- What it is: the lower right half of a hollow lifting mast, with electrics in front and a chain lift behind.
- Datum: mast foot's top, mast's rear face, mast's middle.
- Outer side face at 140 from the middle. A flat cover lies on the front, 257 ahead of the datum, with M4 press-in nuts 121 from the middle at heights 394 and 794.
- The next mast length is welded on at height 1,134.
- Front: a 190 mm wide panel must pass in. Rear: a moving plate runs 65 to 73 from the middle and needs 4 mm clear.
- Side face: a 40 mm cable grommet, 202 ahead, height 284; two 22 mm switches to IEC 60947-5-1, at 170/659 and 167/809 (ahead/height).
- Load: half of 160 N m from an overhung carriage; 3.3 kN down on a rack inside the side face if the chain breaks.
- 300 a year.

Side, front edge and rear edge can be one bent sheet, so this half is a channel in 2.5 mm S235, 1,134 mm long.

Strength is no issue. The 257 mm deep side alone has a section modulus of 27,500 mm³, and 80 N m puts 3 MPa on it. The rack's 3.3 kN adds about 4 in direct pressure. The sheet needs its thickness for welding and for holding nuts and switches.

The front lip turns in 30 mm, to 110 from the middle. That leaves 220 for the 190 panel and a flat for the nuts, which sit in 5.4 mm holes. The rear lip turns in 62 mm and ends at 78, so the moving plate has 5 mm beside it.

All other openings are in the side face. The switch holes are 22.5 with a small notch at the top that keeps the switches from turning. They are laser-cut in the flat; the nuts' holes are drilled after bending.

The model, in build123d:

```python
"""Mast right. x runs rearward, y to the right and z up from the floor; the brief's datum lies at x = 122, y = 0, z = 336."""

from build123d import *

DOWN = (Align.CENTER, Align.CENTER, Align.MAX)
X, Y, Z = Vector(1, 0, 0), Vector(0, 1, 0), Vector(0, 0, 1)


def on(x, y, z, way=Z, across=None):
    """The place at a point, with its z axis along way."""
    return Location(Plane((x, y, z), x_dir=across or (Y if abs(Vector(way).X) > 0.9 else X - way * X.dot(way)), z_dir=way))


CLINCH_HOLE = 5.4
DECK_Z = 320
MAST_X0, MAST_X1, MAST_HALF, MAST_TOP = -138, 122, 140, 2210
DECK_T = 8
DECK_TOP = DECK_Z + DECK_T
MAST_T = 2.5
MAST_FOOT_T = 8
CAP_T = 3
MAST_COVER_T = 3
MAST_Z0, MAST_Z1 = DECK_TOP + MAST_FOOT_T, MAST_TOP - CAP_T
MAST_SEAM = 1470  # two lengths, welded and ground flush, because the brake is 1250 long
FRONT_LIP, REAR_LIP, MAST_COVER_Z0 = 110, 78, 700  # where the lips end, from the middle, and the height of the front cover's lower edge
COVER_SCREW_Y, COVER_SCREW_Z, KEY_XZ = 121, (MAST_COVER_Z0 + 30, 1130, MAST_SEAM + 100, MAST_Z1 - 100), (-45, 1145)  # flush screws, and the key switch on the right face
ISOLATOR_XZ = (-48, 995)
BATTERY_LEAD_XZ = (-80, 620)
BUTTON_HOLE = 22.5
BUTTON_KEY = 3.2


def drill(d, depth, *places):
    """Holes that go in against each place's z axis."""
    with Locations(*places):
        Cylinder(d / 2, depth, align=DOWN, mode=Mode.SUBTRACT)


def shape(*corners, mode=Mode.ADD):
    """A face through corners (x, y) or (x, y, radius)."""
    face = Face(Wire.make_polygon([c[:2] for c in corners]))
    for x, y, radius in (c for c in corners if len(c) == 3):
        face = face.fillet_2d(radius, [face.vertices().sort_by_distance((x, y, 0))[0]])
    add(face if face.normal_at().Z > 0 else -face, mode=mode)


def folded(t, radius, *line):
    """The section of a bent sheet: one face runs along line, and the metal lies to its left."""
    p = [Vector(*q) for q in line]
    ways = [(b - a).normalized() for a, b in zip(p, p[1:])]
    near, far = [], []
    for k, q in enumerate(p):
        a, b = ways[max(k - 1, 0)], ways[min(k, len(ways) - 1)]
        inner, turn = q + Z.cross(a + b) * (t / (1 + a.dot(b))), a.cross(b).Z
        near.append((q.X, q.Y, radius + t * (turn > 0))[:2 + (abs(turn) > 0.01)])
        far.append((inner.X, inner.Y, radius + t * (turn < 0))[:2 + (abs(turn) > 0.01)])
    shape(*near, *far[::-1])


def mast_side(z0, z1):
    """The left half of the column, from z0 to z1."""
    front = MAST_X0 + MAST_COVER_T
    with BuildSketch(Plane.XY.offset(z0)) as section:
        folded(MAST_T, 3, (front, -FRONT_LIP), (front, -MAST_HALF), (MAST_X1, -MAST_HALF), (MAST_X1, -REAR_LIP))
    extrude(section.sketch, amount=z1 - z0)
    drill(CLINCH_HOLE, MAST_T, *[on(front, -COVER_SCREW_Y, z, -X) for z in COVER_SCREW_Z if z0 < z < z1])


with BuildPart() as half:
    mast_side(MAST_Z0, MAST_SEAM)
    drill(40, MAST_T, on(BATTERY_LEAD_XZ[0], -MAST_HALF, BATTERY_LEAD_XZ[1], -Y))
    drill(BUTTON_HOLE, MAST_T, *[on(x, -MAST_HALF, z, -Y) for x, z in (KEY_XZ, ISOLATOR_XZ)])
    drill(BUTTON_KEY, MAST_T, *[on(x, -MAST_HALF, z + BUTTON_HOLE / 2, -Y) for x, z in (KEY_XZ, ISOLATOR_XZ)])
    mirror(about=Plane.XZ, mode=Mode.REPLACE)

result = half.part
```
